Where each upright of an indoor robot widens toward the base, its inner side needs a cover that shrugs off shoes and cleaning cloths. Measure x from the robot's middle, y from the upright's mid-plane and z from the floor, in mm.

A metal core shows a flat face at x = 217, 60 wide. The outer panel's inside is at x = 242. Its edge flares on a 580 radius from y = ±45 at z = 420 to ±88 at z = 200. Two bosses on it end at x = 224, y = ±43, z = 300, and take 3.5 x 16 tapping screws from the inner side.

Above z = 420 a cladding continues, with its face at x = 213, its sides at y = ±44 and 20 mm corners. Below, the cover meets a base hood whose side slopes from x = 236 at z = 200 to 204 at z = 270, and whose middle lies 60 mm ahead of the upright. Left and right together make 4,000 a year.

The section changes all the way down, which rules out an extrusion, so this is an ABS moulding with a 2.5 mm wall. It continues the cladding's face and corners and follows the flare 1 mm inside the panel's edge. The top stops at z = 419.4 to leave a seam.

Two wells, 8 mm across, sink the screw heads and end on the panel's bosses. Three low ribs at z = 280, 350 and 408 touch the core, so a kick is not carried by the thin wall alone.

The lower end is trimmed to the hood with a 0.4 mm gap. The hood is not symmetrical about the upright, so I trim for it both ahead and behind. One moulding, turned round, then fits either side and saves a second tool. The price is a wider gap on the rear flank: the hood's corner already rounds away there, so the gap opens from 0.4 mm to about 2.5 mm at the lowest tip. The flanks are drafted 3° inside, where the mould halves shut on each other.

The part in build123d (millimetres):

```python
"""Upright foot."""

import functools
import math
from build123d import *

WALL = 3  # of the outer panel; this part's own wall is CLAD_T
DRAFT = 1
SHUT_OFF = 3  # lean of the edges at which the halves of a mould shut on each other
SEAM = 0.4  # gap between covers
HALF_WIDTH = 245  # over the white sides
BOW_R = 750  # front and back of the base, seen from above
HOOD_ROWS = [(109, 239, 237, 90), (150, 238, 230.5, 80), (200, 236, 219, 68), (235, 230, 208, 60), (258, 218, 197, 54), (270, 204, 186, 48)]  # height, half width, nose, corner radius
BASE_TOP = HOOD_ROWS[-1][0]
LID_PLAN = (191, 173, 36)
LID_RECESS = 6
NOTCH_X, NOTCH_Y, NOTCH_W, NOTCH_DEPTH = 70, 165, 30, 10  # two in the rear rim: fingers lift the lid there, and spills run off
FLARE_TOP, FLARE_BOTTOM, FLARE_R = 420, 200, 580
FOOT_SCREW_Y, FOOT_SCREW_Z, FOOT_JOINT_X = 43, 300, 224
FOOT_TOP = FLARE_TOP - 0.6  # the seam under the inner cladding has room for the gate's vestige
FOOT_RIB_Z = (280, 350, 408)
ARCH_Y, ARCH_DEPTH = 60, 90
INNER_X, INNER_R = 213, 20  # the black face of an upright, and its rounding
BLACK_X = HALF_WIDTH - WALL - SEAM
CLAD_T = 2.5
WELL_D = 8
CORE_X = 217
CORE_SLOT_Y = 19
UP = (Align.CENTER, Align.CENTER, Align.MIN)
SIDES = (-1, 1)


def tan(degrees):
    return math.tan(math.radians(degrees))


def sin(degrees):
    return math.sin(math.radians(degrees))


def cos(degrees):
    return math.cos(math.radians(degrees))


def level(z):
    return Plane.XY.offset(z)


def outline(*corners):
    """A closed outline through (u, v) or (u, v, corner radius)."""
    with BuildSketch() as shape:
        with BuildLine():
            Polyline(*[c[:2] for c in corners], close=True)
        make_face()
        for u, v, radius in (c for c in corners if len(c) > 2 and c[2]):
            fillet(shape.vertices().sort_by_distance((u, v, 0))[0], radius)
    face = shape.sketch.face()
    return face if face.normal_at().Z > 0 else -face


def tapered(d, length, draft=0.5):
    """A boss or core pin along z, d across at its free end on z = 0 and thicker toward its root."""
    with BuildPart() as pin:
        Cone(d / 2, d / 2 + length * tan(draft), length, align=UP)
    return pin.part


def facing(origin, axis, x_dir=None):
    return Plane(origin, x_dir=x_dir, z_dir=axis).location


def plan(half, nose, corner):
    """The base seen from above: straight sides, bowed ends, round corners."""
    x = half - corner
    lean = math.degrees(math.asin(x / (BOW_R - corner)))
    y = nose - BOW_R + (BOW_R - corner) * cos(lean)
    bow = (x + corner * sin(lean), y + corner * cos(lean))
    with BuildSketch() as shape:
        with BuildLine():
            for s in SIDES:
                Line((s * half, -s * y), (s * half, s * y))
                RadiusArc((s * half, s * y), (s * bow[0], s * bow[1]), -corner)
                ThreePointArc((s * bow[0], s * bow[1]), (0, s * nose), (-s * bow[0], s * bow[1]))
                RadiusArc((-s * bow[0], s * bow[1]), (-s * half, s * y), -corner)
        make_face()
    return shape.sketch.face()


def inset_rows(rows, inset):
    """The rows of a body that lies inset inside another, measured square to its skin."""
    out = []
    for k, (z, half, nose, corner) in enumerate(rows):
        low, high = rows[max(k - 1, 0)], rows[min(k + 1, len(rows) - 1)]
        drop = inset * (k / (len(rows) - 1)) ** 4
        leans = [math.atan2(low[i] - high[i], high[0] - low[0]) for i in (1, 2)]
        dx, dy = [(inset - drop * math.sin(a)) / math.cos(a) for a in leans]
        out.append((z - drop - (k == 0) * (inset > 0), half - dx, nose - dy, corner - inset))
    return out


@functools.cache
def hood_body(inset=0):
    recess = [size + 0.5 + inset for size in LID_PLAN]
    with BuildPart() as body:
        loft([level(z) * plan(*size) for z, *size in inset_rows(HOOD_ROWS, inset)])
        if inset >= 0:
            loft([level(BASE_TOP - LID_RECESS - inset) * plan(*recess), level(BASE_TOP + 1) * plan(*[size + 1.5 for size in recess])], mode=Mode.SUBTRACT)
            with BuildSketch(level(BASE_TOP - NOTCH_DEPTH - inset)):
                with Locations(*[(s * NOTCH_X, NOTCH_Y + NOTCH_W) for s in SIDES]):
                    RectangleRounded(NOTCH_W + 2 * inset, 2 * (NOTCH_W + inset), 5 + inset)
            extrude(amount=NOTCH_DEPTH + inset + 1, taper=-3, mode=Mode.SUBTRACT)
    return body.part


def flare(z):
    """Half the depth of the white side at height z."""
    return ARCH_DEPTH / 2 + FLARE_R - math.sqrt(FLARE_R**2 - (FLARE_TOP - z) ** 2)


def upright_section(half, inset=0, past=0, draft=DRAFT):
    """The black, rounded inside of the right upright."""
    x, y, lean = INNER_X + inset, half - inset, (BLACK_X - INNER_X) * tan(draft)
    return outline((BLACK_X + past, -y), (BLACK_X + past, y), (x, y - lean, INNER_R - inset), (x, lean - y, INNER_R - inset))


@functools.cache
def foot_body(inset=0):
    low, high = FLARE_BOTTOM - 5, FLARE_TOP
    past, draft = (1, SHUT_OFF) if inset else (0, DRAFT)
    heights = [low + (high - low) * k / 4 for k in range(5)]
    with BuildPart() as body:
        loft([level(z) * upright_section(flare(z) - 1, inset, past, draft) for z in heights])
    return body.part


def foot_wells():
    with BuildPart() as wells:
        with Locations(*[facing((FOOT_JOINT_X - CLAD_T, s * FOOT_SCREW_Y, FOOT_SCREW_Z), (-1, 0, 0)) for s in SIDES]):
            add(tapered(WELL_D, FOOT_JOINT_X - INNER_X, DRAFT))
    return wells.part


with BuildPart() as room:
    add(foot_body(CLAD_T))
    with Locations(*[facing((FOOT_JOINT_X, s * FOOT_SCREW_Y, FOOT_SCREW_Z), (-1, 0, 0)) for s in SIDES]):
        add(tapered(WELL_D + 3.6, FOOT_JOINT_X - INNER_X, DRAFT), mode=Mode.SUBTRACT)
    with Locations(*[(INNER_X, 0, z) for z in FOOT_RIB_Z]):
        Box(2 * (CORE_X - INNER_X), 2 * CORE_SLOT_Y, 1.8, mode=Mode.SUBTRACT)
with BuildPart() as foot:
    add(foot_body())
    add(room.part, mode=Mode.SUBTRACT)
    add(foot_wells(), mode=Mode.SUBTRACT)
    with Locations(*[facing((FOOT_JOINT_X, s * FOOT_SCREW_Y, FOOT_SCREW_Z), (-1, 0, 0)) for s in SIDES]):
        Cylinder(2, CLAD_T, align=UP, mode=Mode.SUBTRACT)
    split(bisect_by=Plane((BLACK_X, 0, FOOT_TOP), z_dir=(tan(0.6), 0, -1)))
    split(bisect_by=Plane((BLACK_X, 0, FLARE_BOTTOM), z_dir=(tan(DRAFT), 0, 1)))
    with Locations((0, -ARCH_Y), (0, ARCH_Y)):  # one foot fits either side
        add(hood_body(-SEAM), mode=Mode.SUBTRACT)

result = foot.part
```
